We need the foot of a palletizing robot, 60 a year, to stand on a 1.1 m square plinth in a dusty hall. Measured from the plinth's top and the turning axis, a reducer sits on it at 160 mm height, with a 200 mm spigot and 24 M16 threads facing down on a 370 mm circle, in six groups of four. Its case, 270 mm in radius, turns from 178 mm up. A fixed cable tube of 80 mm rises in the centre.

A connector panel of 236 x 112 mm and a service cover of 104 x 112 mm close its sides. A stop dog, 25 mm thick, hangs on a radial 25 mm pin 146 mm up, with its inner face 296 mm from the axis; it swings 22° each way onto buffers, and its tail must strike solid metal at 28°. The tail is 60 mm wide and ends 120 mm below the pin; each side bears a buffer 60 mm across and 30 mm high, 55 mm below the pin. Expect 24 kN·m of tilt at rest, about 49 in an emergency stop, and 21 kN·m of twist. A truck lifts the robot on 140 x 50 mm forks. To set the turning axis to zero, a 6 mm pin comes down from the turning part into the foot, 281 mm from the axis and at 242 mm height. Spent grease leaves the reducer downward, 72 mm from the axis, and needs a plugged way out. Inside, the cables are clipped below the reducer's seat, and an earth wire is screwed on.

Tilt, twist and many seats in one body call for a casting; ductile iron in sand suits 60 a year. The foot is 950 mm square and stands only on four corner pads, with 10 mm of relief between them, so little is milled and it doesn't rock.

Each pad has three 22 mm anchor holes. Tilted over a diagonal, 49 kN·m across 976 mm pulls 50 kN on one corner, or 17 kN a bolt. Two further holes a pad are tapped M16 for jacking.

The reducer's seat is a 44 mm plate with six ribs below, and the screws pass between the ribs from underneath. Two through-ways of 156 x 90 mm take the forks.

The dog hangs in a box on the pedestal, whose window ends form the buffer walls and the steps for its tail. The box's legs run out as ribs into the corner pad, since they also carry tilt. Raised frames take panel and cover, and a land underneath takes a bottom plate against dust.

The model, in build123d:

```python
"""Base."""

import math
from typing import NamedTuple
from build123d import *

DRAFT = 1.2
LEAD_IN = 1
FOOT, FOOT_CUT, FOOT_RELIEF, FOOT_TOP, PAD_TOP, PAD_FROM, PAD_HALF = 950, 100, 10, 27, 36, 250, 92
PEDESTAL_TOP, PEDESTAL_UNDER, PEDESTAL_SEAT_R = 160, 116, 220
POCKET_L, POCKET_FROM, POCKET_TOP, POCKET_WALL = 300, 284, 154, 16
ANCHOR_D, ANCHOR_AT, JACK_AT = 22, [(420, 275), (345, 345), (275, 420)], [(420, 345), (345, 420)]
PANEL_X = 300
PANEL_Y = 18
PANEL_Z = 97
PANEL_W = 236
PANEL_H = 112
PANEL_RIM = 16
SERVICE_ANGLE, SERVICE_W = 135, 104   # the service cover's angle from the panel's side, and its width
PANEL_SCREWS = [(y, z) for y in (-110, -37, 37, 110) for z in (-48, 48)]
SERVICE_SCREWS = [(y, z) for y in (-44, 44) for z in (-48, 48)]
BOTTOM_R = 318
BOTTOM_Z = 9
BOTTOM_CIRCLE = 307
BOTTOM_SCREWS = 16
BASE_EARTH = (250, -36, 126)
CLIP_ANGLE = -24
CLIP_R = 180
CLIP_HOLE_Y = 47
TUBE_D = 80
TUBE_BORE = 70
TUBE_FROM = 128
SKIRT_Z = 248
SKIRT_R = 270
DOG_ANGLE, DOG_Z, DOG_R, DOG_T, DOG_PIN, DOG_PIN_L, DOG_PLAY = 45, 146, 296, 25, 25, 90, 1
DOG_SWING = 22
DOG_BACKSTOP = 28
DOG_LEVER, DOG_TAIL, DOG_TAIL_HALF, DOG_STEP = 55, 120, 30, 100   # from the pin to the buffers, to the tail's end and to the top of the step
SMALL_MASTER_D = 6
A1_MASTER_R = 281


class Buffer(NamedTuple):
    d: float
    high: float
    stud: int
    stud_l: float


SMALL_BUFFER = Buffer(60, 30, 10, 12)
A1_CARRIER_CIRCLE = 185
SCREWS = {3: (0.5, 2.5, 3.4, 5.5, 2.5), 4: (0.7, 3.3, 4.5, 7, 3), 6: (1, 5, 6.6, 10, 5), 8: (1.25, 6.8, 9, 13, 6),
          10: (1.5, 8.5, 11, 16, 8), 12: (1.75, 10.2, 13.5, 18, 10), 16: (2, 14, 17.5, 24, 14)}
PLUG_PITCH, PLUG_L = 1.5, 10   # DIN 906
DRILL_POINT = 118
X, Y, Z = Vector(1, 0, 0), Vector(0, 1, 0), Vector(0, 0, 1)


def polar(r, angle):
    return r * math.cos(math.radians(angle)), r * math.sin(math.radians(angle))


def circle_of(r, count, start=0):
    return [polar(r, start + 360 * k / count) for k in range(count)]


def on_top(points, z, centre=(0, 0)):
    return [Vector(centre[0] + x, centre[1] + y, z) for x, y in points]


def side_plane(y):
    return Plane.XZ.offset(-y)


def facing(at, way, across=None):
    """A place whose z points along way."""
    return Location(Plane(at, x_dir=across or (Y if abs(way.X) > 0.9 else X), z_dir=way))


def axis_of(place, way=Z):
    return (place * Pos(way)).position - place.position


def tangent(a, b):
    """The line that leaves circle a and meets circle b, each (centre, signed radius): its two ends."""
    run = b[0] - a[0]
    out = run.normalized().rotate(Axis.Z, -math.degrees(math.acos((a[1] - b[1]) / run.length)))
    return a[0] + out * a[1], b[0] + out * b[1]


def outline(nodes, inset=0, spare=0):
    """A face of lines and arcs through nodes that run anticlockwise, drawn in by inset; its corners bear spare more."""
    spots = [(Vector(n[0], n[1]), n[2] if len(n) > 3 else 0) for n in nodes]
    ways = [(b - a).normalized() for a, b in map(tangent, spots, spots[1:] + spots[:1])]
    wheels = []
    for k, (node, (at, r)) in enumerate(zip(nodes, spots)):
        if not r:
            r = math.copysign(node[2], ways[k - 1].cross(ways[k]).Z)
            at = at + Z.cross(ways[k - 1] + ways[k]) * (r / (1 + ways[k - 1].dot(ways[k])))
        left = r - inset
        small = 2 + spare if r > 0 else -2
        if left / small < 1:
            at, left = at + Z.cross(ways[k - 1] + ways[k]) * ((small - left) / (1 + ways[k - 1].dot(ways[k]))), small
        wheels.append((at, left))
    lines, edges = list(map(tangent, wheels, wheels[1:] + wheels[:1])), []
    for k, (start, end) in enumerate(lines):
        edges += [Edge.make_tangent_arc(lines[k - 1][1], ways[k - 1], start), Edge.make_line(start, end)]
    return Face(Wire(edges))


def lean(height, angle=DRAFT):
    return abs(height) * math.tan(math.radians(angle))


def creases(solid, least=25):
    """The edges at which the surface breaks."""
    faces = {}
    for face in solid.faces():
        for edge in face.edges():
            faces.setdefault(edge, []).append(face)
    return [e for e, f in faces.items() if len(f) == 2 and f[0].normal_at(e @ 0.5).get_angle(f[1].normal_at(e @ 0.5)) > least]


def tapered(face, plane, wide, narrow, angle):
    """A face on plane(wide), drawn out to plane(narrow) with draft."""
    run = plane(narrow).origin - plane(wide).origin
    solid = Solid.extrude(plane(wide) * face, run)
    walls = [f for f in solid.faces() if abs(f.normal_at().dot(run.normalized())) < 0.5]
    return solid.draft(walls, Plane(plane(wide).origin, z_dir=run), angle)


def slab(nodes, start, end, parting, edge=0, inset=0, plane=side_plane):
    """An outline given thickness from start to end, drafted both ways from the parting, with rounded edges."""
    wide = min(max(parting, start), end)
    face = outline(nodes, inset + lean(wide - parting), edge + lean(max(wide - start, end - wide)))
    halves = [tapered(face, plane, wide, h, DRAFT) for h in (start, end) if h != wide]
    solid = (halves[0] + halves[1:]).solid() if halves[1:] else halves[0]
    return solid.fillet(edge, creases(solid)) if edge else solid


def spun(section, at=Vector(), way=Z):
    """A half section of (radius, height) turned about way."""
    face = Face(Wire.make_polygon([(r, 0, h) for r, h in section]))
    return Plane(at, z_dir=way) * Solid.revolve(face, 360, Axis.Z)


def ring(inner, outer, start, end, at=Vector(), way=Z):
    return spun([(inner, start), (outer, start), (outer, end), (inner, end)], at, way)


def block(x, y, z):
    return Solid.make_box(abs(x[1] - x[0]), abs(y[1] - y[0]), abs(z[1] - z[0]), Plane((min(x), min(y), min(z))))


def prism(face, plane, length):
    return Solid.extrude(plane * face, plane.z_dir * length)


def crosswise(nodes, start, end):
    """An outline given thickness from one y to another, without draft: it is formed by a core."""
    return prism(outline(nodes), side_plane(end), end - start)


def oblong(x, y, r):
    return [(x[0], y[0], r), (x[1], y[0], r), (x[1], y[1], r), (x[0], y[1], r)]


class Holes(NamedTuple):
    """Like holes: their mouths, the way into the metal, and (diameter, depth) from the mouth down."""
    kind: str
    at: list
    way: Vector
    steps: tuple
    blind: bool = False
    fine: float = 0

    @property
    def pitch(self):
        return self.fine or SCREWS[self.steps[0][0]][0]

    def solids(self):
        section, top = [(0, 0)], 0
        for d, depth in self.steps:
            section += [(d / 2, top, LEAD_IN) if self.kind == "bored" and not top else (d / 2, top), (d / 2, depth)]
            top = depth
        if self.kind == "bored":
            section[1:2] = [(section[1][0] + LEAD_IN, 0), (section[1][0], LEAD_IN)]
        tool = spun([*section, (0, top + self.blind * d / 2 / math.tan(math.radians(DRILL_POINT / 2)))])
        return [Plane(at, z_dir=self.way) * tool for at in self.at]


def bored(at, way, *steps):
    return Holes("bored", at, way, steps)


def drilled(at, way, d, depth):
    return Holes("drilled", at, way, ((d, depth),))


def clearance(at, way, m, depth, sunk=0):
    head = ((SCREWS[m][3] + (1 if m < 8 else 2), sunk),) if sunk else ()
    return Holes("drilled", at, way, (*head, (SCREWS[m][2], depth)))


def tapped(at, way, m, depth, through=False):
    pitch, core = SCREWS[m][:2]
    return Holes("tapped", at, way, ((m, depth),) if through else ((m, depth), (core, depth + math.ceil(3 * pitch))), not through)


def drain(at, way, m, depth, blind=False):
    """A way for spent grease, with the thread of its plug."""
    return Holes("tapped", [at], way, ((m, PLUG_L + 2), (m - PLUG_PITCH, depth)), blind, PLUG_PITCH)


def reamed(at, way, d, depth, through=False):
    return Holes("reamed", at, way, ((d, depth),), not through)


def machine(*features):
    """Cuts holes into the part that is being built."""
    add([s for f in features for s in f.solids()], mode=Mode.SUBTRACT)


H = FOOT / 2
FOOT_OUTLINE = [(p.X, p.Y, 4) for k in range(4) for p in (Vector(H, H - FOOT_CUT).rotate(Axis.Z, 90 * k), Vector(H - FOOT_CUT, H).rotate(Axis.Z, 90 * k))]
PAD_KNEE = PAD_FROM + PAD_HALF * math.sqrt(2)
PAD_OUTLINE = [(H + 9, PAD_FROM, 4), (H + 9, H + 9, 4), (PAD_FROM, H + 9, 4), (PAD_FROM, PAD_KNEE, 40), (120, PAD_FROM, 4), (PAD_FROM, 120, 4), (PAD_KNEE, PAD_FROM, 40)]
PEDESTAL = [(0, 12, 2), (322, 12, 2), (322, FOOT_TOP - 2, 2), (292, FOOT_TOP + 6, 26), (264, PEDESTAL_TOP - 4, 10), (0, PEDESTAL_TOP - 4, 2)]
PEDESTAL_ROOM = [(0, 0), (252, 0), (232, PEDESTAL_UNDER - 14), (218, PEDESTAL_UNDER), (0, PEDESTAL_UNDER)]
BASE_RIB_FROM, BASE_RIB_T, BASE_RIB_Z = 80, 24, 88   # the harness loops under the ribs
BASE_RIBS = [CLIP_ANGLE + 60 * k for k in range(6)]
MARK_X = (-306, -274)
POST_HALF = 36
A1_CARRIER_POINTS, A1_SINK = [polar(A1_CARRIER_CIRCLE, rib + 12 * k) for rib in BASE_RIBS for k in range(1, 5)], 2
BOTTOM_POINTS = circle_of(BOTTOM_CIRCLE, BOTTOM_SCREWS, 180 / BOTTOM_SCREWS)
AT_PANEL_FRAME = facing(Vector(PANEL_X, PANEL_Y, PANEL_Z), X)
AT_SERVICE_FRAME = Rot(0, 0, SERVICE_ANGLE) * facing(Vector(PANEL_X, 0, PANEL_Z), X)
FRAMES = [(AT_PANEL_FRAME, PANEL_W, PANEL_SCREWS), (AT_SERVICE_FRAME, SERVICE_W, SERVICE_SCREWS)]
AT_CLIP_SEAT = Rot(0, 0, CLIP_ANGLE) * facing(Vector(CLIP_R - CLIP_HOLE_Y, 0, BASE_RIB_Z), -Z)
AT_DOG = Rot(0, 0, DOG_ANGLE) * facing(Vector(DOG_R, 0, DOG_Z), X)   # x along the pedestal's rim, y up, z outward
DOG_BOX_TOP = 50
DOG_BOX, DOG_BOX_Z = [(-104, -126, 3), (104, -126, 3), (104, DOG_BOX_TOP, 24), (-104, DOG_BOX_TOP, 24)], (-56, DOG_T + 34)
DOG_RIB_FROM, DOG_RIB_TO, DOG_RIB_FOOT, DOG_RIB_R, DOG_RIB_Y = DOG_R + DOG_BOX_Z[1] - 2, 500, 20, 90, [(-108, -82), (84, 140)]
DOG_RIB = [(DOG_R, DOG_RIB_FOOT, 2), (DOG_RIB_TO, DOG_RIB_FOOT, 2), (DOG_RIB_TO, PAD_TOP, 2), (DOG_RIB_FROM, PAD_TOP, DOG_RIB_R), (DOG_RIB_FROM, DOG_Z, 2), (DOG_R, DOG_Z, 2)]
DOG_STEP_FILLET, FORK_FILLET = 10, 20   # at the step's foot and at the fork's way


def cover_window(width):
    return oblong((PANEL_RIM - width / 2, width / 2 - PANEL_RIM), (PANEL_RIM - PANEL_H / 2, PANEL_H / 2 - PANEL_RIM), 5)


def corners(points):
    return [(sx * x, sy * y) for sx in (1, -1) for sy in (1, -1) for x, y in points]


TUBE_SEAT = bored([Z * PEDESTAL_TOP], -Z, (TUBE_D, PEDESTAL_TOP - TUBE_FROM), (TUBE_BORE, PEDESTAL_TOP - PEDESTAL_UNDER))
A1_PILOT_D, A1_PILOT_L = 200, 6
A1_PILOT = bored([Z * PEDESTAL_TOP], -Z, (A1_PILOT_D, A1_PILOT_L + 1), *TUBE_SEAT.steps)
A1_CARRIER_HOLES = clearance(on_top(A1_CARRIER_POINTS, PEDESTAL_UNDER), Z, 16, PEDESTAL_TOP - PEDESTAL_UNDER, A1_SINK)
ANCHOR_BOLTS = drilled(on_top(corners(ANCHOR_AT), PAD_TOP), -Z, ANCHOR_D, PAD_TOP)
DRAIN_OUT, DRAIN_FROM, DRAIN_R, DRAIN_Z = Vector(*polar(1, BASE_RIBS[3])), 274, 72, 134   # A1's grease leaves under the reducer
A1_DRAIN = drain(DRAIN_OUT * DRAIN_FROM + Z * DRAIN_Z, -DRAIN_OUT, 20, DRAIN_FROM - DRAIN_R + 4, True)
DOG_LOCK = tapped([(AT_DOG * Pos(0, DOG_BOX_TOP, DOG_T + 18)).position], -Z, 8, DOG_BOX_TOP - DOG_PIN / 2 + 1, True)   # for the set screw that keeps the dog's pin
BASE_HOLES = [tapped(on_top(corners(JACK_AT), PAD_TOP), -Z, 16, PAD_TOP, True),
              *(tapped([(frame * Pos(at)).position for at in screws], -axis_of(frame), 6, 14) for frame, _, screws in FRAMES),
              tapped([Vector(BASE_EARTH)], -X, 6, 14), tapped([AT_CLIP_SEAT.position], Z, 6, 16), tapped(on_top(BOTTOM_POINTS, BOTTOM_Z), Z, 6, 10),
              A1_DRAIN, Holes("drilled", [DRAIN_OUT * DRAIN_R + Z * (PEDESTAL_TOP - A1_PILOT_L - 1)], -Z, ((14, PEDESTAL_TOP - A1_PILOT_L - 1 - DRAIN_Z),), True),
              DOG_LOCK, reamed([(AT_DOG * Pos(0, 0, DOG_BOX_Z[1])).position], -axis_of(AT_DOG), DOG_PIN, DOG_PIN_L),
              reamed([Vector(-A1_MASTER_R, 0, SKIRT_Z - 6)], -Z, SMALL_MASTER_D, 16)]


def level(z):
    return Plane.XY.offset(z)


def base_casting(stock=0):
    with BuildPart() as base:
        add(slab(FOOT_OUTLINE, FOOT_RELIEF, FOOT_TOP, FOOT_RELIEF, plane=level))
        rim = slab(FOOT_OUTLINE, -stock, PAD_TOP, FOOT_RELIEF, plane=level)
        pad = slab(PAD_OUTLINE, FOOT_RELIEF, PAD_TOP, FOOT_RELIEF, edge=0, plane=level)
        sole = slab(oblong((PAD_FROM, H + 9), (PAD_FROM, H + 9), 8), -stock, FOOT_RELIEF, FOOT_RELIEF, plane=level)
        with PolarLocations(0, 4):
            add(rim & (pad + sole))
        revolve(Plane.XZ * (outline([(x or -20, z, r) for x, z, r in PEDESTAL]) & Face.make_rect(800, 800, Plane((400, 0, 0)))), Axis.Z)
        add(spun([(0, PEDESTAL_UNDER), (PEDESTAL_SEAT_R + 2, PEDESTAL_UNDER), (PEDESTAL_SEAT_R, PEDESTAL_TOP + 4), (0, PEDESTAL_TOP + 4)]) & block((-H, H), (-H, H), (0, PEDESTAL_TOP + stock)))
        # fork pockets
        hood = [(POCKET_FROM - 60, FOOT_TOP - 8, 3), (H - 1.5, FOOT_TOP - 8, 3), (H - 4.5, POCKET_TOP, 24), (POCKET_FROM - 60, POCKET_TOP, 3)]
        pocket = prism(outline(hood), Plane.YZ.offset(-POCKET_L), 2 * POCKET_L) & slab(oblong((-POCKET_L / 2 - 1, POCKET_L / 2 + 1), (0, FOOT), 4), 0, 2 * POCKET_TOP, 0, plane=level)
        add([pocket, pocket.rotate(Axis.Z, 180)])
        # ribbed zero post, the frames of panel and service cover, the bottom cover's land, the drain's boss, the dog's box
        mark = [(MARK_X[0], SKIRT_Z - 6, 6), (MARK_X[0], 138, 12), (-255, 90, 3), (-255, 150, 3), (MARK_X[1], 166, 6), (MARK_X[1], SKIRT_Z - 6, 3)]
        add(crosswise(mark, -POST_HALF, POST_HALF) - prism(outline(oblong((MARK_X[0] - 9, MARK_X[0] + 14), (14 - POST_HALF, POST_HALF - 14), 5)), level(PEDESTAL_TOP - 10), 100))
        add([frame * block((-width / 2 - 3, width / 2 + 3), (FOOT_TOP - 4 - PANEL_Z, PANEL_H / 2 + 3), (-100, 0)) for frame, width, _ in FRAMES])
        add(ring(0, BOTTOM_R, BOTTOM_Z - stock, FOOT_RELIEF + 2))
        add(ring(0, 17, PEDESTAL_SEAT_R, DRAIN_FROM, Z * DRAIN_Z, DRAIN_OUT))
        box = AT_DOG * prism(outline(DOG_BOX), level(DOG_BOX_Z[0]), DOG_BOX_Z[1] - DOG_BOX_Z[0]) - ring(0, SKIRT_R + 5, PEDESTAL_TOP + 12, SKIRT_Z)
        ribs = [crosswise(DOG_RIB, -H, H) & slab(oblong((0, FOOT), y, 4), 0, SKIRT_Z, PAD_TOP, plane=level) for y in DOG_RIB_Y]
        fork_room = prism(outline(oblong((POCKET_FROM + POCKET_WALL - 2, H), (PAD_TOP + 11, SKIRT_Z), FORK_FILLET)), Plane.YZ, H)
        add(box + [rib.rotate(Axis.Z, DOG_ANGLE) for rib in ribs] - fork_room)
    return base.part


def dog_room():
    """The slot of the dog, and the window at whose ends its buffers meet a slanted wall and its tail a step."""
    wall = [Vector(DOG_TAIL_HALF + SMALL_BUFFER.high, side * (SMALL_BUFFER.d / 2 + 3) - DOG_LEVER).rotate(Axis.Z, DOG_SWING) for side in (-1, 1)]
    step = [Vector(DOG_TAIL_HALF, -down).rotate(Axis.Z, DOG_BACKSTOP) for down in (DOG_TAIL + DOG_STEP_FILLET + 2, DOG_STEP)]
    ends = [(40, -DOG_TAIL - 6, 100), (step[0].X, step[0].Y, DOG_STEP_FILLET), *((at.X, at.Y, 3) for at in step[1:] + wall), (36, -4, 10), (20, -26, 8)]
    inside = DOG_T / 2 - SMALL_BUFFER.d / 2 - 4
    window = prism(outline(ends + [(-x, y, r) for x, y, r in ends[::-1]]), level(inside), DOG_BOX_Z[1] - inside)
    return AT_DOG * (window + block((-68, 68), (-60, 60), (-DOG_PLAY, DOG_T + DOG_PLAY)))


def base_rooms(past=5):
    """The pedestal's ribbed hollow with its two windows, the two ways for a fork, and the dog's room."""
    under_hoods = prism(outline(oblong((22 - POCKET_L / 2, POCKET_L / 2 - 22), (14 - POCKET_FROM, POCKET_FROM - 14), 20)), level(0), PEDESTAL_UNDER)
    under_hoods -= AT_DOG * block((0, H), (-DOG_Z, 0), (DOG_BOX_Z[0] + 16, 0))
    windows = [frame * (prism(outline(cover_window(width)), level(-110), 110 + past) - block((-width, width), (PEDESTAL_UNDER - 2 - PANEL_Z, PANEL_H), (-120, BASE_EARTH[0] - PANEL_X)))
               for frame, width, _ in FRAMES]
    hollow = (spun(PEDESTAL_ROOM) + under_hoods).cut(*(block((BASE_RIB_FROM, 300), (-BASE_RIB_T / 2, BASE_RIB_T / 2), (BASE_RIB_Z, 200)).rotate(Axis.Z, rib) for rib in BASE_RIBS))
    way = prism(outline(oblong((POCKET_FROM + POCKET_WALL, H - POCKET_WALL - 3), (PAD_TOP + 12, POCKET_TOP - POCKET_WALL), 12)), Plane.YZ.offset(-POCKET_L / 2 - past), POCKET_L + 2 * past)
    return [hollow + windows, way, way.rotate(Axis.Z, 180), dog_room()]


with BuildPart() as base:
    add(base_casting())
    add(base_rooms(), mode=Mode.SUBTRACT)
    machine(A1_PILOT, A1_CARRIER_HOLES, ANCHOR_BOLTS, *BASE_HOLES)

result = base.part
```
